If the controller fails, something must end a robot joint's travel without breaking an aluminium casting. That is this part's job.

It stands on the floor of a round 52 mm recess in one of the joint's links, where threads can be cut. Measured from there, it carries a bought urethane ring, 26 inside, 36 outside and 12 wide, from 35 to 47 mm. The ring strikes a cast face sideways, from either direction along one line. Slow bumps must leave no mark. At full speed the blow carries up to 140 J, and the force at the ring should then stay below 7 kN. The part may be spoiled by that, but must not break off. It is replaced with a hex key. Three per robot, 150 a year, indoors.

The part is a mechanical fuse, so it needs a steel that bends a long way before it breaks: S235, turned from bar and blackened. Hardened steel would pass the blow on to the casting.

A 14 mm neck sets the force. Bar of this grade yields near 300 MPa, so a 16 mm neck would give at 16³/6 × 300 = 205 N m. The ring's middle is 34 mm above the flange, which makes 6 kN. But mild steel hardens as it bends, to 430 MPa or so: 16³/6 × 430 = 294 N m, or 8.6 kN. That would exceed the 7 kN by over a fifth. The 14 mm neck starts to give at 4 kN and hardens to 14³/6 × 430 = 197 N m, or 5.8 kN. To absorb 140 J it bends by 140 / 197 = 0.71 rad, about 41°, and somewhat more for its softer start. Its skin yields from 2.4 kN, so slow bumps must stay below that. But the base joint's drive can push with 333 N m on a pin 102 mm from its axis, or 3.3 kN, and the shoulder's, helped by the arm's weight, with 2.7 kN. For jogging, both drives must therefore be limited to 200 N m, which makes 2 kN at most. The controller's programmer is asked for this limit. Fillets of 3 mm at the neck's ends keep it from cracking there.

The ring stretches over a 28 mm lip onto its 26 mm seat. The 7 mm flange fits the recess, which takes the shear. Its sides are milled to 36. Four M5 screws stand 35 apart along the blow and 19 across it. At 7 kN × 41 mm the two far ones each carry about 3.3 kN.

CAD program (CadQuery, mm):

```python
"""Stop pin."""

import cadquery as cq

CLEARANCE = {2.5: 2.9, 3: 3.4, 4: 4.5, 5: 5.5, 6: 6.6, 8: 9, 10: 11}
SLIP = 0.05
LEAD = 0.5  # lead-in chamfer
ROOT = 3
STOP_FLANGE, STOP_SCREWS, STOP_SCREW = (52, 36, 7), (35, 19), (5, 16)  # the flange's diameter, width across its flats, and thickness
STOP_NECK, STOP_LIP, BUFFER, BUFFER_Z = 14, (28, 1.5), (26, 36, 12), 35  # the ring begins this far from the flange's seat


def stop_pin_profile():
    """The outside from the flange's seat to the tip as (diameter, z), with the two grooves: the neck, and the seat of the ring."""
    (d, _, thick), (lip, high), end = STOP_FLANGE, STOP_LIP, BUFFER_Z + BUFFER[2] + STOP_LIP[1]
    flange = [(d - SLIP - 2 * LEAD, 0), (d - SLIP, LEAD), (d - SLIP, thick)]
    neck = [(STOP_NECK, thick), (STOP_NECK, BUFFER_Z - high), (lip, BUFFER_Z - high), (lip, BUFFER_Z)]
    seat = [(BUFFER[0], BUFFER_Z), (BUFFER[0], end - high), (lip, end - high)]
    return flange + neck + seat + [(lip, end - LEAD), (lip - 2 * LEAD, end)]


outer = stop_pin_profile()
height = outer[-1][1]

result = (
    cq.Workplane("XZ")
    .polyline([(0, 0)] + [(d / 2, z) for d, z in outer] + [(0, height)])
    .close()
    .revolve(360, (0, 0, 0), (0, 1, 0))
    .edges(cq.selectors.RadiusNthSelector(0))  # both ends of the neck
    .fillet(ROOT)
    .intersect(
        cq.Workplane("XY").box(2 * STOP_FLANGE[0], STOP_FLANGE[1], height, centered=(True, True, False))
    )
    .copyWorkplane(cq.Workplane("XY", origin=(0, 0, STOP_FLANGE[2])))
    .rect(*STOP_SCREWS, forConstruction=True)
    .vertices()
    .hole(CLEARANCE[STOP_SCREW[0]], STOP_FLANGE[2])
)
```
